This cover closes the bay of three AA cells in a toy robot's back. Parents open it with a screwdriver; children must not.

Datum: the flat rear face of the back, on the middle line, at the lower edge of its outline (mm; depth counts into the toy).

- Outline not to be overhung: ±30.5 wide to 49.9 up, then narrowing through ±27 at 51.4 to ±21 at 60.4 up. Draft and a rounded edge take 1.3 off it at the face.
- Two lips to hook behind: at ±14, 8 wide, 1.3 to 3.4 up, 0 to 1.2 deep, open behind.
- Cells lie crosswise at 11.0, 25.9 and 40.8 up. Their backs come to 2.5 deep at the largest, and they must not leave their contacts.
- Screw hole at 54.9 up, its mouth 2.1 deep in a 6 mm pocket. The 2.6 mm screw is 11 mm long under its head and has a 4.5 mm thread below a thin neck, and a 5 × 0.5 mm washer on the neck keeps it with the cover.
- Pull of 90 N at any edge.
- 100,000 a year.

Two hooks below and one screw above hold the cover, so only one fastener needs a tool. It is a 3 mm ABS plate, moulded with hooks, ribs and boss in one piece.

The captive screw sets the boss. Unscrewed, its thread and washer need 4.5 + 0.5 = 5.0 mm between the hole's mouth and the underside of the head's seat. The pocket gives 2.1 mm and the plate 3 mm, so the boss is hollow and stands 1.4 mm proud. Less the 1.2 mm under the head, that makes 5.3 mm.

Three ribs reach to 2.35 mm deep, 0.15 mm from the largest cell, and keep the cells in place.

The hooks are 15.4 mm wide and reach 1.4 mm behind the lips. The door goes on 1.6 mm high and slides down. The inner corners of the hooks' arms are rounded, and pass the largest cell by 0.6 mm on the way.

The pull at a lower corner sets plate and hooks. With 90 N at the middle of the lower edge each hook carries 45 N, but at a corner the cover tips about its far edge, and the near hook carries about 120 N. A hook 7.4 mm wide with a 1.3 mm arm would see 105 MPa, and ABS yields at about 40. The arms are 2.5 mm thick, which puts the lever at 2.2 mm: 6 × 120 × 2.2 / (15.4 × 2.5²) + 120 / (15.4 × 2.5) = 20 MPa. The plate's own corner would see 3 × 90 / 1.2² = 188 MPa at 1.2 mm, and 30 MPa at 3 mm if it were whole. The notch leaves 7.2 mm of plate beside it, so the corner bends on a slanting line 8.9 mm long, at a lever of 5.7 mm: 6 × 90 × 5.7 / (8.9 × 3²) = 38 MPa. That is barely under yield, so the first covers are to be pulled there.

The lips must bear the same 120 N, at a lever of 1 mm. At 8 mm wide they would see 62 MPa, at 16 mm 31 MPa. The back's designer is therefore asked for lips 16 mm wide, open behind over that width, and for a wall 2 mm thick to carry them (26 MPa), thickened on its underside so that the lips stay in place. The cover's notches are 16 mm wide to suit. With these lips the pull is met at the lower corners, though only just in the plate; with the 8 mm ones it is not. Notches through the plate let the mould form the hooks without a slide.

CAD program (FreeCAD, mm):

```python
"""Cell door. The brief's datum lies at (0, 32, 148.6); z points up, and depth runs toward -y."""

import math
import FreeCAD as App
import Part
from FreeCAD import Vector

WALL = 1.2
GROOVE = 0.35
DRAFT = 1
RIB_DRAFT = 0.6
FAR = 45  # where cuts end, outside the cover
LARGE = dict(d=2.6, length=8, head=4.9, pilot=2.05, boss=5.5, spigot=4.4)
PACK = [(21, 209, 4), (27, 200, 0), (30.5, 198.5, 2), (30.5, 148.6, 2.5)]
BACK_Y = 32
BAY_FLOOR = 15
BAY_LOW = 150.5
CELL_D = 14.3
CELL_PITCH = 14.9
CELL_LOW = 159.6
CELL_Y = BAY_FLOOR + CELL_D / 2 + 0.05
CELL_Z = [CELL_LOW + k * CELL_PITCH for k in range(3)]
DOOR_TABS, TAB_W, DOOR_SCREW_Z = (-14, 14), 16, 203.5
KEEPER = (5, 1.85, 0.5)
DOOR_T, HOOK_T = 3, 2.5  # plate and hooks' arms, for 90 N at a corner
DOOR_BOSS = 1.4
DOOR_SEAT = BACK_Y + DOOR_T + DOOR_BOSS


def tan(degrees):
    return math.tan(math.radians(degrees))


def both(half):
    """A symmetric outline from its right half."""
    return half + [(-u, v, r) for u, v, r in half[::-1]]


def rect(u0, u1, v0, v1, r=0):
    return [(u0, v0, r), (u1, v0, r), (u1, v1, r), (u0, v1, r)]


def bends(corners):
    """Each corner with the directions to its neighbours, half the angle between them, and 1 if it is convex, else -1."""
    points = [Vector(u, v, 0) for u, v, _ in corners]
    turn = sum(a.cross(b).z for a, b in zip(points, points[1:] + points[:1]))
    for k, p in enumerate(points):
        a = (points[k - 1] - p).normalize()
        b = (points[(k + 1) % len(points)] - p).normalize()
        yield p, a, b, a.getAngle(b) / 2, math.copysign(1, b.cross(a).z * turn)


def shrunk(corners, by):
    """The outline moved inward."""
    out = []
    for (p, a, b, half, convex), (_, _, r) in zip(bends(corners), corners):
        q = p + (a + b).normalize() * (convex * by / math.sin(half))
        out.append((q.x, q.y, max(r - convex * by, min(r, 0.3)) if r else 0))
    return out


def outline(corners, y):
    """The outline as an upright wire at that depth."""
    arcs = []
    for (p, a, b, half, _), (_, _, r) in zip(bends(corners), corners):
        reach = r / math.tan(half)
        middle = p + (a + b).normalize() * (reach * (1 - math.sin(half)) / math.cos(half))
        arcs.append([Vector(q.x, y, q.y) for q in (p + a * reach, middle, p + b * reach)])
    edges = []
    for arc, following, (_, _, r) in zip(arcs, arcs[1:] + arcs[:1], corners):
        if r:
            edges.append(Part.Arc(*arc).toShape())
        edges.append(Part.LineSegment(arc[2], following[0]).toShape())
    return Part.Wire(edges)


def prism(corners, start, end, draft):
    """An outline raised from start to end, narrowing by the draft."""
    top = shrunk(corners, abs(end - start) * tan(draft))
    return Part.makeLoft([outline(corners, start), outline(top, end)], True, True)


def rib(u0, u1, v0, v1, tip, root):
    """A rib that has these sizes at its tip and widens toward its root."""
    return prism(rect(u0, u1, v0, v1), tip, root, -RIB_DRAFT)


def post(d, tip, root):
    """A boss or hole on the screw's axis that is d across at its tip and widens toward its root."""
    long = abs(root - tip)
    return Part.makeCone(d / 2, d / 2 + long * tan(DRAFT), long, Vector(0, tip, DOOR_SCREW_Z), Vector(0, root - tip, 0))


def make_hook(u):
    points = [
        (BACK_Y + 0.5, BAY_LOW + 1.8), (BACK_Y - WALL - 0.1, BAY_LOW + 1.7), (BACK_Y - WALL - 0.2, BAY_LOW + 0.1),
        (BACK_Y - 3, BAY_LOW + 0.1), (BACK_Y - 3, BAY_LOW + 1.7 + HOOK_T),
        (BACK_Y + 0.5, BAY_LOW + 1.8 + HOOK_T),
    ]
    profile = Part.makePolygon([Vector(u - TAB_W / 2 + 0.3, y, z) for y, z in points + points[:1]])
    hook = Part.Face(profile).extrude(Vector(TAB_W - 0.6, 0, 0))
    # rounded to pass the lowest cell
    corner = [e for e in hook.Edges if e.CenterOfMass.y < BACK_Y - 2.99 and e.CenterOfMass.z > BAY_LOW + HOOK_T + 1]
    return hook.makeFillet(1, corner)


def make_cell_door():
    edge = shrunk(both(PACK), 1.3)
    door = prism(edge, BACK_Y, BACK_Y + DOOR_T, 2)
    door = door.cut([
        Part.makeBox(TAB_W, FAR - BACK_Y + 1, BAY_LOW + 1.8 - 148, Vector(u - TAB_W / 2, BACK_Y - 1, 148)) for u in DOOR_TABS
    ])
    hooks = [make_hook(u) for u in DOOR_TABS]
    # keep the cells down
    ribs = [rib(u - 0.5, u + 0.5, CELL_Z[0] - 3, CELL_Z[2] + 3, CELL_Y + CELL_D / 2 + 0.3, BACK_Y + 0.5) for u in (-18, 0, 18)]
    boss = post(KEEPER[0] + 0.4 + 2 * WALL, DOOR_SEAT, BACK_Y + 0.5)  # boss of the captive screw
    door = door.multiFuse(hooks + ribs + [boss]).removeSplitter()
    hollow = post(KEEPER[0] + 0.4, DOOR_SEAT - WALL, BACK_Y - 1)
    hole = Part.makeCylinder((LARGE["d"] + 0.3) / 2, FAR - BACK_Y + 1, Vector(0, BACK_Y - 1, DOOR_SCREW_Z), Vector(0, 1, 0))
    door = door.cut(hollow).cut(hole)
    # thumb grip
    for z in (189, 191.5, 194):
        start = BACK_Y + DOOR_T - GROOVE
        groove = Part.Face(outline(rect(-10, 10, z, z + 1.2, 0.5), start))
        door = door.cut(groove.extrude(Vector(0, FAR - start, 0)))
    return door.removeSplitter()


result = make_cell_door()
Part.show(result)
```
